A conveyor roller with a built-in motor must not spin its own fixed shaft. The shaft ends in an M12 stud with two flats, 10 mm apart, which stands 12 mm out of the side frame's sheet and also has to take a thin nut, 6 mm high. The motor's brake can put 8 N m on the stud, in either direction. The next roller's shaft is held by an M8 screw through the same sheet, 76 mm away. Hold the stud against turning without relying on the thin sheet. One goes into each robot, 200 a year.

The neighbouring M8 screw is a ready anchor. At 76 mm the brake's 8 N m becomes only 105 N there, so a flat link between stud and screw does the job and needs no hole of its own in the frame.

The flats decide the thickness. Each bears over half its width, about 3.3 mm. In 4.76 mm plate that gives a mean pressure near 115 MPa and a peak of about 230, below the yield of S355. In the frame's thin sheet it would be far higher. The stud still has room for the nut: 4.76 + 6 = 10.8 of its 12 mm.

The link is laser cut, 26 mm wide with round ends, and zinc plated. One hole is 12.5 mm with flats 10.3 mm apart, so it slips on with little backlash. The other is a plain 9 mm hole, which forgives small errors in pitch.

CAD program (build123d, mm):

```python
"""Torque arm."""

from functools import cache
from build123d import *

THICK = 4.76
ROLLER_PITCH = 76
STUD_FLATS, TORQUE_ARM_W = 10, 26
CLEAR = {3: 3.4, 4: 4.5, 5: 5.5, 6: 6.6, 8: 9, 10: 11, 12: 12.5}


def holes(d, spots, depth, plane=Plane.XY):
    """Holes that reach depth to both sides of the plane."""
    with Locations(plane), Locations(*spots):
        Cylinder(d / 2, 2 * depth, mode=Mode.SUBTRACT)


@cache
def make_torque_arm():
    """Sits on the flats of the motor roller's stud, and is held by the next roller's screw."""
    with BuildPart() as arm:
        with BuildSketch(), Locations((ROLLER_PITCH / 2, 0)):
            SlotCenterToCenter(ROLLER_PITCH, TORQUE_ARM_W)
        extrude(amount=THICK)
        with BuildSketch():
            Circle(CLEAR[12] / 2)
            Rectangle(STUD_FLATS + 0.3, 2 * CLEAR[12], mode=Mode.INTERSECT)
        extrude(amount=THICK, mode=Mode.SUBTRACT)
        holes(CLEAR[8], [(ROLLER_PITCH, 0)], THICK)
    return arm.part


result = make_torque_arm()
```
